The shaft I'm asking for turns the last gear's motion into lift at a microscope's focus rack. Distances are along its axis from the middle of the body.

The brass rack is 10 mm wide, centred at 21 mm, module 0.5 with 20° flanks, and its pitch line is 6 mm from the axis. A fixed brass sleeve with a 10.5 mm bore carries the shaft from 27.1 to 67.3 mm. The output wheel, also bored 10.5 mm, sits from 67.4 to 74.9 mm, and its M3 set screw bears at 70.8. Wheel and shaft together must not slide along the sleeve.

A 7.9 mm tube runs right through the shaft and turns separately, so they mustn't touch. The shaft is fitted from the far side, through a 16 mm bore.

The rack carries 10 N, so the usual torque is 60 N mm; at a stop it reaches 0.5 N m. Focus is set to 3 µm, so twist counts. Yearly need: 400.

A tube has to pass through this shaft, so it is hollow, and the question is whether it stays stiff enough. Outside it is 10.46 mm, for 0.04 mm of play in the sleeve. The 8.2 mm bore leaves 0.15 mm around the tube. Under the usual 60 N mm it twists by only 0.3 µm at the rack (60 × 50 / (77,000 × 731) × 6), well inside 3 µm.

A 6 mm pitch radius at module 0.5 gives 24 teeth. They are 13 mm across the tips and pass the 16 mm bore. The toothed part is 12 mm long, 1 mm more than the rack on each side. The shaft is slightly thinner than the tooth roots, so the hob runs out freely.

The teeth's end face and the output wheel trap the sleeve between them, which stops the shaft from sliding. A small flat takes the wheel's set screw and still leaves 0.8 mm of wall.

It is turned from 420 stainless, ground on the journal and hobbed. The steel runs well against its brass partners.

CAD program (CadQuery, mm):

```python
"""Pinion shaft. Its axis is z; z = 0 is the toothed end, 15 mm from the middle of the body, and z runs outward."""

import math
import cadquery as cq


def polar(r, angle):
    return r * math.cos(math.radians(angle)), r * math.sin(math.radians(angle))


RACK_X = -21
SHAFT_D = 10.5
SHAFT_BORE = 8.2
SHAFT_FLAT = 4.9
PINION_M = 0.5
PINION_Z = 24
PINION_W = 12
BACKLASH = 0.04
LARGE_W = 2.5
PINION_AT = -RACK_X - PINION_W / 2
HUB_AT = 67.4
WHEEL_AT = 72.4
SHAFT_L = WHEEL_AT + LARGE_W - PINION_AT
HUB_SET = 3.4


def gear(m, z, shift=0, start=0):
    """Involute teeth, 20 degrees, one of them centred on the angle start."""
    pressure, pitch = math.radians(20), m * z / 2
    base, root, tip = pitch * math.cos(pressure), pitch - m * (1.25 - shift), pitch + m * (1 + shift)
    involute = lambda r: math.tan(a := math.acos(min(base / r, 1))) - a
    half = lambda r: math.degrees((m * (math.pi / 2 + 2 * shift * math.tan(pressure)) - BACKLASH) / (2 * pitch) + involute(pitch) - involute(r))
    low = max(base, root)
    middle = (low + tip) / 2
    sketch = cq.Workplane("XY").moveTo(*polar(root, start - half(low)))
    for k in range(z):
        a = start + 360 * k / z
        if k > 0:
            sketch = sketch.lineTo(*polar(root, a - half(low)))
        if low > root:
            sketch = sketch.lineTo(*polar(low, a - half(low)))
        sketch = (
            sketch.threePointArc(polar(middle, a - half(middle)), polar(tip, a - half(tip)))
            .lineTo(*polar(tip, a + half(tip)))
            .threePointArc(polar(middle, a + half(middle)), polar(low, a + half(low)))
        )
        if low > root:
            sketch = sketch.lineTo(*polar(root, a + half(low)))
    return sketch.close()


shaft = (
    gear(PINION_M, PINION_Z)
    .extrude(PINION_W)
    .union(cq.Workplane("XY").circle(SHAFT_D / 2 - 0.02).extrude(SHAFT_L))
    .cut(cq.Workplane("XY").circle(SHAFT_BORE / 2).extrude(SHAFT_L))
    .cut(
        cq.Workplane("XY")
        .box(SHAFT_D, 2, 3)
        .translate((0, -SHAFT_FLAT - 1, HUB_AT + HUB_SET - PINION_AT))
    )
)

result = shaft
```
